A forklift mast hangs on its chassis by ears welded to the outer rails. Yours is the upper right one. Measure x from the mast's middle and z from the floor.

The rail's rear face stands 25.4 mm ahead of the bulkhead, and the rail covers x = 255 to 293. The bulkhead ends at x = 395. It has M12 threads at x = 357, z = 543 and 593, and a fixed 16 mm dowel at x = 320, z = 533, which stands out 14 mm. The dowel locates the mast and carries about 4.5 kN downward. The load, the forks and the mast's own weight together pull this ear forward with about 6.5 kN.

The mast frame is welded before it is coated, and welding shifts the rails a little. It must still slide onto its dowel afterwards. 300 trucks a year, one per truck.

The gap between rail and bulkhead is 25.4 mm, a stock bar thickness, so the ear is a plain S355 block sawn to 140 x 127 mm with no milled faces. It laps the rail's full width for the weld and ends flush with the bulkhead at x = 395.

The bolts pull 64 mm outside the rail. On a section 127 mm high and 25.4 mm thick, 6.5 kN gives about 30 MPa.

The holes are drilled after the mast is welded, from a jig, so weld shrinkage does not move them. The two bolt holes are 13.5 mm, since they only clamp. The dowel hole is closer, at 16.27 mm: tight enough to place the mast, with a little room for the coating. It is round, so this side fixes the mast both sideways and in height.

CAD program (CadQuery, mm):

```python
"""Upper ear. z = 0 is its lower edge, 493 mm above the floor; x = 0 is the mast's middle, and the bulkhead's front face lies at y = 235."""

import cadquery as cq

CLEAR = {3: 3.4, 4: 4.5, 5: 5.5, 6: 6.6, 8: 9, 10: 11, 12: 13.5, 16: 17.5}
BODY_X = 395
FRONT_Y = 235
RAIL_D = 101.6
OUTER_X = 293
OUTER_W = 38.1
OUTER_Y = 108
OUTER_BACK = OUTER_Y + RAIL_D
EAR_H = 127
EAR_BOLT_X = 357
EAR_BOLT_UPS = (50, 100)
MAST_DOWEL = (16, 32)
MAST_DOWEL_UP = 40
RAM_X = 320

EAR_FROM = OUTER_X - OUTER_W
EAR_HOLES = [(EAR_BOLT_X, z) for z in EAR_BOLT_UPS]  # all ears are drilled in one jig, on the welded mast
EAR_DOWEL_D = MAST_DOWEL[0] + 0.27
EAR_DOWEL_HOLES = [(RAM_X, MAST_DOWEL_UP)]

result = (
    cq.Workplane("XZ", origin=(0, OUTER_BACK, 0))
    .moveTo((EAR_FROM + BODY_X) / 2, EAR_H / 2)
    .rect(BODY_X - EAR_FROM, EAR_H)
    .extrude(-(FRONT_Y - OUTER_BACK))
    .pushPoints(EAR_HOLES)
    .hole(CLEAR[12])
    .pushPoints(EAR_DOWEL_HOLES)
    .hole(EAR_DOWEL_D)
)
```
